Canvas holders on an easel slide along two guides and are clamped by knobs. Behind each end of a holder's plate, this part hooks the holder to the guide.

Datums: the back of the holder plate, and the upright plane 0.5 mm outside the guide's edge.
- The guide's lip lies 0.5 to 13.5 mm behind the plate. Behind the lip, the guide is cut back to 4.5 mm inside the plane.
- Frame rails pass 24.5 mm behind the plate.
- The plate extends 55 mm outside the plane, and has 2.8 mm pilots 10 mm outside it, 22 mm apart vertically.
- A loose steel pressure plate, 20 mm wide, lies flush in the holder's back and reaches 3 mm past the plane. It must be able to rise 0.5 mm but not fall out when the holder is taken off.
- The knob pulls the hook against the lip with 1,250 N.
- 12,000 a year.

A thin wooden hook breaks if its grain runs the wrong way, so the beech grain here runs sideways, into the tongue. The tongue is 8.5 mm thick and reaches 4 mm in. Loaded 2.25 mm from its root over 46 mm, it sees 1,250 × 2.25 / (46 × 8.5² / 6) = 5.1 MPa. That is small along the grain but would be close to beech's limit across it.

The block is 46 mm square and 22 mm deep, which leaves 2.5 mm to the frame rails. The hook starts 13.5 mm behind the plate and so just meets the back of the lip.

A step 5 mm wide and 1.2 mm deep covers the end of the pressure plate. The plate can rise the 0.5 mm it needs, and stays in when the holder comes off.

Two countersunk 4 mm screws and glue hold the runner. It is planed, routed and drilled.

CAD program (CadQuery, mm):

```python
"""Runner. Hooks a holder behind the lip of a guide; top = True would give the top holder's runner, which hooks the easel's sliding mast instead. x from its shoulder, y from the plate; the grain runs along x."""

import cadquery as cq

PLAY = 0.5
SCREW_HOLE = 4.5
SCREW_HEAD = 8
MAST_LIP = 10
GUIDE_LIP = 13
GROOVE_W = 7
GROOVE_DEPTH = 4
TONGUE_T = GROOVE_W - PLAY
RUNNER_L, RUNNER_H, RUNNER_TONGUE = 46, 46, 8.5
RUNNER_SCREW_X, RUNNER_SCREW_PITCH = 10, 22
PAD_FLOAT = 1.2
STEP_W = 5


def pair(pitch):
    return (-pitch / 2, pitch / 2)


def runner_depths(top):
    """From a holder's plate to its runner's tongue, and to the runner's back."""
    lip, tongue = (MAST_LIP, TONGUE_T) if top else (GUIDE_LIP, RUNNER_TONGUE)
    return PLAY + lip, PLAY + lip + tongue


top = False

rebate, thick = runner_depths(top)
runner = (
    cq.Workplane("XY")
    .polyline([
        (-GROOVE_DEPTH, rebate),
        (0, rebate),
        (0, PAD_FLOAT),
        (STEP_W, PAD_FLOAT),
        (STEP_W, 0),
        (RUNNER_L - GROOVE_DEPTH, 0),
        (RUNNER_L - GROOVE_DEPTH, thick),
        (-GROOVE_DEPTH, thick),
    ])
    .close()
    .extrude(RUNNER_H / 2, both=True)
)
runner = (
    runner.copyWorkplane(cq.Workplane("ZX", origin=(RUNNER_SCREW_X, thick, 0)))
    .pushPoints([(z, 0) for z in pair(RUNNER_SCREW_PITCH)])
    .cskHole(SCREW_HOLE, SCREW_HEAD, 90)
)

result = runner
```
